Housing of a robot arm's wrist joint, at the end of the forearm.
- Datum: joint axis and the housing's open face. "Down" is toward the forearm's axis.
- Reducer, 60 mm across and 28 long, enters at the open face. Its back has seven M3 threads on a 52 mm circle, at -30, 0, 30, 90, 150, 180 and 210°, and two 4 mm dowels, 5 mm proud, on the upper side at 60° and 120°.
- Behind it, at 37.5 mm, turns a worm wheel 58 mm across. It is fitted from the far end, which needs a sealed opening. A cover over it takes two M2.5 screws on a 63 mm circle, at 15 and 165°.
- The worm lies 37.5 mm down. Its far bearing, 13 × 5, ends 25 mm behind the joint axis, and a 0.8 mm shim lies behind it.
- A motor plate, 35 mm across and 12 thick, starts 33 mm ahead. An M2.5 set screw clocks it, 37.5 mm ahead and from the open face's side.
- The forearm tube, 40 mm outside, starts 46 mm ahead, its axis, which is also the plate's, 42 mm down and, like the worm's, 37.5 mm from the open face. Its 6 mm pin hole lies 62 mm ahead, on the lower side.
- Worst torque 70 N m. IP65, low mass.
- 100 a year.

Two crossing bores in a smooth bent shell would waste most of a milled block, so the drum is investment-cast in A356, and its seats, holes and threads are machined afterwards.

The drum is 76 mm across and 61.5 mm long. A 5 mm web behind the reducer takes its screws. The two dowels stand 26 mm apart and carry the torque as a couple: 70 / 0.026 = 2.7 kN each, or 135 MPa on the web. A356 yields at about 80 MPa as cast and at 165 in temper T6, so the casting is heat-treated to T6, and machined only then, because the quench warps it. Their holes have 0.03 mm of play, and the reducer's seat 0.06, so that the dowels decide its place.

The worm's room is cored to 33 mm inside a 40 mm neck, which leaves 3.5 mm of wall. The neck ends in a 47 mm collar that holds the tube over 30 mm. The collar is slit and drawn shut by two M4 screws, and a 6 mm pin hole keys the tube.

The far end is threaded 70 × 1 for a cap, with a smooth bore ahead for its seal. The open face has no such seal: the play round the reducer leads into the worm's room, which breaks into the seat's lower edge 26 mm in, and left open it would miss IP65. So the reducer's rim is set in soft sealant at the open face, where the seat's lead-in holds a bead. The reducer is screwed home before the sealant cures, so the dowels still decide its place. The motor plate's set screw is set in sealant too, and so is the tube's end, since the collar's slit lets water in as far as the last 3.9 mm of its seat. The tube's pin pierces the tube's wall ahead of that land, and is also driven in with sealant.

The model, in build123d:

```python
"""Wrist drum, cast in A356 and heat-treated to T6 before it is machined.
The reducer's rim, the motor plate's set screw, the tube's end and its pin are set in sealant."""

from math import cos, hypot, radians, sin
from build123d import *

TAP_DRILL = {2.5: 2.05, 3: 2.5, 4: 3.3, 5: 4.2, 6: 5}
CLEARANCE = {2.5: 2.9, 3: 3.4, 4: 4.5, 5: 5.5, 6: 6.6}
SUNK_HEAD = {3: 6.72, 4: 8.96, 5: 11.2, 6: 13.44}
COUNTERBORE = {2.5: 5.1, 3: 6.2, 4: 7.6, 5: 9.2, 6: 10.8}
LEAD_IN = 0.5
N7 = 0.02  # taken off the hole that grips the tube's pin
PAIR_PLAY = 0.03
WHEEL_BEARING = (15, 28, 7)
ROLLER_BEARING = (10, 22, 6)
HUB_BEARING = (40, 68, 15)
UPPER_TUBE = 50
FORE_TUBE = 40
LUG_W, LUG_L, LUG_RISE, LUG_SCREWS, LUG_SCREW_RISE, SLIT, SLIT_SAW = 22, 25, 11.5, (7, 18), 5.5, 2, 80
SLIT_BACK = 13.5  # the saw's centre stops so far ahead of a collar, and its slit 2.9 or more short of the tube's end, which leaves the sealant a land all round
PIN_D = 6
PIN_BACK = 14
TEE_D = 53


class Joint:
    """The drum of waist, shoulder and elbow: z runs from its open face to its cap, the tube leaves along +x."""
    d, length, cap = 94, 69.5, "Drum cap"
    neck, drop, z, collar, collar_x, tube = 49, 47, 47, 58, (47.5, 80), UPPER_TUBE
    unit_d, unit_l, output_d, output_l, input_d, hollow = 86, 36, 62, 8, 25, 16  # the strain-wave reducer
    web, web_bore, web_pcd, web_screw, dowel = 6, 40, 74, 4, 5  # the wall that it is screwed to
    module, worm_d, worm_half, worm_tip, shank, bearing, room = 1.5, 18, 12, -30, 10.5, "688", 38  # the worm
    plate_x, plate_d, motor_pcd, motor_angles, motor_screw = 38, 42, 25, (45, 180, 315), 3
    trunk, tube_bore, tube_start, notch, lead_notch = 5, 12, -7, (-10, 12.5), (-2, 17)  # the notches from the tube's axis: up, and toward the cap
    trunk_way, lead_way = ((0, 0, 72), (18, -39, 57.8), 25), ((17.5, -12.5, 56.2), (23.5, -36, 57), 29)  # corners, and the x at which each meets its notch's line


class Wrist:
    """The same sizes for the wrist."""
    d, length, cap = 76, 61.5, "Wrist cap"
    neck, drop, z, collar, collar_x, tube = 40, 42, 37.5, 47, (40, 76), FORE_TUBE
    unit_d, unit_l, output_d, output_l, input_d, hollow = 60, 28, 42, 5.5, 20, 13
    web, web_bore, web_pcd, web_screw, dowel = 5, 32, 52, 3, 4
    module, worm_d, worm_half, worm_tip, shank, bearing, room = 1.25, 20, 8, -20, 8.2, "686", 33
    plate_x, plate_d, motor_pcd, motor_angles, motor_screw = 33, 35, 20, (60, 180, 300), 2.5
    trunk, tube_bore, tube_start, notch, lead_notch = 4, 10, -10, (-12, 6), (-6, 13)
    trunk_way, lead_way = ((0, 0, 63.5), (13, -31, 47), 22), ((15.5, -11, 46.7), (17.3, -29, 46.5), 27)


WEB_SCREWS = (-30, 0, 30, 90, 150, 180, 210)
COVER_SCREWS = (15, 165)
WEB_DOWELS = (60, 120)
REDUCER_PLAY = 0.06  # added to the drum's seat, so that the reducer can follow its two dowels
WORM_WHEEL = 44
MOTOR_PLATE_T = 12
SHIM = 0.8
CAPS = {"Drum cap": (Joint.d, 87, 84), "Wrist cap": (Wrist.d, 70, 68), "Tee cap": (TEE_D, 48, 46.5)}  # outside, thread of 1 mm pitch, room behind
CAP_LAND = 2.4
CAP_THREAD = 5.6
SPINDLE_BEARING = (35, 47, 7)
SPINDLE_TAIL = (25, 37, 7)
DOWN, STANDING = (Align.CENTER, Align.CENTER, Align.MAX), (Align.CENTER, Align.CENTER, Align.MIN)


def polar(radius, angle):
    return radius * cos(radians(angle)), radius * sin(radians(angle))


def at_angles(pcd, angles):
    return [polar(pcd / 2, a) for a in angles]


def on_top(points, z):
    return [Pos(x, y, z) for x, y in points]


def underneath(points, z=0):
    return [Pos(x, y, z) * Rot(180, 0, 0) for x, y in points]


def drilled(places, d, depth):
    with Locations(*places):
        Cylinder(d / 2, depth, align=DOWN, mode=Mode.SUBTRACT)


def tapped(places, size, depth):
    """A blind metric thread, drilled three pitches deeper."""
    drilled(places, size, depth)
    drilled(places, TAP_DRILL[size], depth + 3 * (size - TAP_DRILL[size]))


def countersunk(places, size, depth):
    drilled(places, CLEARANCE[size], depth)
    with Locations(*places):
        Cone(CLEARANCE[size] / 2, SUNK_HEAD[size] / 2, (SUNK_HEAD[size] - CLEARANCE[size]) / 2, align=DOWN, mode=Mode.SUBTRACT)


def counterbored(places, size, depth, sink):
    drilled(places, CLEARANCE[size], depth)
    drilled(places, COUNTERBORE[size], sink)


def seat(places, d, depth, lead_in=LEAD_IN):
    """A fitting bore with its lead-in."""
    drilled(places, d, depth)
    with Locations(*places):
        Cone(d / 2, d / 2 + lead_in, lead_in, align=DOWN, mode=Mode.SUBTRACT)


def rod(d, z0, z1, at=Pos(), mode=Mode.ADD):
    with Locations(at * Pos(0, 0, min(z0, z1))):
        Cylinder(d / 2, abs(z1 - z0), align=STANDING, mode=mode)


def outline(corners, plane=Plane.XY, radius=0):
    """A closed polygon as a sketch on the plane, its corners rounded if a radius is given."""
    area = sum(a[0] * b[1] - a[1] * b[0] for a, b in zip(corners, [*corners[1:], corners[0]]))
    with BuildSketch(plane) as sketch:
        Polygon(*(corners if area > 0 else corners[::-1]), align=None)
        if radius:
            fillet(sketch.vertices(), radius)
    return sketch.sketch


def profile(*corners):
    """The half section of a turned shape from its corners: (diameter, z) or (diameter, z, chamfer)."""
    points = []
    for k, (d, z, *cut) in enumerate(corners):
        for other in (corners[k - 1], corners[(k + 1) % len(corners)]) if cut else ():
            run = hypot((other[0] - d) / 2, other[1] - z)
            points.append((d / 2 + cut[0] * (other[0] - d) / 2 / run, z + cut[0] * (other[1] - z) / run))
        points += [] if cut else [(d / 2, z)]
    return outline(points, Plane.XZ)


def turned(*corners, mode=Mode.ADD):
    revolve(profile(*corners), Axis.Z, mode=mode)


def worm_drop(size):
    return (size.worm_d + size.module * WORM_WHEEL) / 2


def tube_axis(size, drop=None):
    """A place on a drum whose z runs out along the tube, and whose x points up."""
    return Location(Plane((0, -(drop or size.drop), size.z), (0, 1, 0), (1, 0, 0)))


def worm_axis(size):
    return tube_axis(size, worm_drop(size))


def tube_end(size):
    return size.plate_x + MOTOR_PLATE_T + 1


def web_face(size):
    return size.unit_l + size.web


def cover_screws(size):
    return at_angles(CAPS[size.cap][2] - 5, COVER_SCREWS)


BEARINGS = {"6008": HUB_BEARING, "6900": ROLLER_BEARING, "6902": WHEEL_BEARING, "688": (8, 16, 5), "686": (6, 13, 5), "6805": SPINDLE_TAIL, "6807": SPINDLE_BEARING}


def clamp_lugs(tube, d, mouth):
    r = d / 2
    corners = [(r - 6, -LUG_W / 2), (r + LUG_RISE - 2, -LUG_W / 2), (r + LUG_RISE, 2 - LUG_W / 2), (r + LUG_RISE, LUG_W / 2 - 2), (r + LUG_RISE - 2, LUG_W / 2), (r - 6, LUG_W / 2)]
    extrude(outline(corners, Plane(tube * Pos(0, 0, mouth))), -LUG_L)


def clamp_screws(tube, d, mouth, sink=0):
    return [tube * Pos(d / 2 + LUG_SCREW_RISE, LUG_W / 2 - sink, mouth - back) * Rot(-90, 0, 0) for back in LUG_SCREWS]


def slit_centre(tube, d, mouth):
    return tube * Pos(d / 2 + 2, 0, mouth + SLIT_BACK) * Rot(-90, 0, 0)


def pin_place(tube, d, mouth):
    return tube * Pos(-d / 2, 0, mouth - PIN_BACK) * Rot(0, -90, 0)


def clamp_cuts(tube, d, mouth, bore, floor):
    """The tube's seat, the slit, two M4 screws across it and the hole for the tube's pin."""
    seat([tube * Pos(0, 0, mouth)], bore, mouth - floor)
    rod(SLIT_SAW, -SLIT / 2, SLIT / 2, slit_centre(tube, d, mouth), Mode.SUBTRACT)
    counterbored(clamp_screws(tube, d, mouth), 4, LUG_W / 2, 4.2)
    drilled(clamp_screws(tube, d, mouth), 4, LUG_W)
    drilled([pin_place(tube, d, mouth) * Pos(0, 0, 3)], PIN_D - N7, 13)


def cap_seat(name, face, way):
    """Seal bore, fine thread and its relief, from the end face inward; way is the side on which the face lies."""
    outside, thread, _ = CAPS[name]
    z = lambda depth: face - way * depth
    end = CAP_LAND + CAP_THREAD
    turned((0, z(-5)), (outside + 1, z(-5)), (outside + 1, z(0)), (thread + 1, z(0), 0.3), (thread + 1, z(CAP_LAND)), (thread, z(CAP_LAND)), (thread, z(end)), (thread + 0.4, z(end)),
           (thread + 0.4, z(end + 2)), (0, z(end + 2)), mode=Mode.SUBTRACT)


def drum_skin(size):
    """The outside of a drum: its neck leaves flush with the drum's back and turns into the tube's collar."""
    bend, tube = (size.neck + 1 - size.d) / 2, tube_axis(size)
    with BuildPart() as skin:
        turned((0, 0), (size.d, 0, 0.8), (size.d, size.length, 0.8), (0, size.length))
        rod(size.neck, 0, size.drop, Location(Plane((bend, 0, size.z), (1, 0, 0), (0, -1, 0))))
        rod(size.neck, bend, size.collar_x[0] + 1, tube)
        with Locations(Pos(bend, -size.drop, size.z) * Rot(0, 0, 180)):
            Sphere(size.neck / 2, arc_size3=90, align=None)
        rod(size.collar, *size.collar_x, tube)
        clamp_lugs(tube, size.collar, size.collar_x[1])
    return skin.part


def worm_room(size, play=0):
    """The cored room of a worm, from the motor plate to its far bearing."""
    d, end = size.room - 2 * play, size.worm_tip + play
    with BuildPart() as room:
        turned((0, size.plate_x + 3), (d, size.plate_x + 3), (d, end + 7), (d - 14, end), (0, end))
    return room.part.moved(tube_axis(size))


def plate_screw(size):
    return tube_axis(size) * Pos(0, -size.neck / 2, size.plate_x + 4.5) * Rot(90, 0, 0)


size = Wrist

web, tube, (_, d, w) = web_face(size), tube_axis(size), BEARINGS[size.bearing]
with BuildPart() as housing:
    add(drum_skin(size))
    seat(underneath([(0, 0)]), size.unit_d + REDUCER_PLAY, size.unit_l)
    rod(size.web_bore, 0, size.length, mode=Mode.SUBTRACT)
    rod(CAPS[size.cap][2], web, size.length, mode=Mode.SUBTRACT)
    cap_seat(size.cap, size.length, 1)
    add(worm_room(size), mode=Mode.SUBTRACT)
    rod(size.plate_d, size.plate_x, tube_end(size), tube, Mode.SUBTRACT)
    rod(d, size.worm_tip - w - SHIM, size.worm_tip + 4, worm_axis(size), Mode.SUBTRACT)
    clamp_cuts(tube, size.collar, size.collar_x[1], size.tube, tube_end(size))
    countersunk(on_top(at_angles(size.web_pcd, WEB_SCREWS), web), size.web_screw, size.web)
    drilled(on_top(at_angles(size.web_pcd, WEB_DOWELS), web), size.dowel + PAIR_PLAY, size.web)
    tapped(on_top(cover_screws(size), web), 2.5, size.web)
    drilled([plate_screw(size)], size.motor_screw, 7)

result = housing.part
```
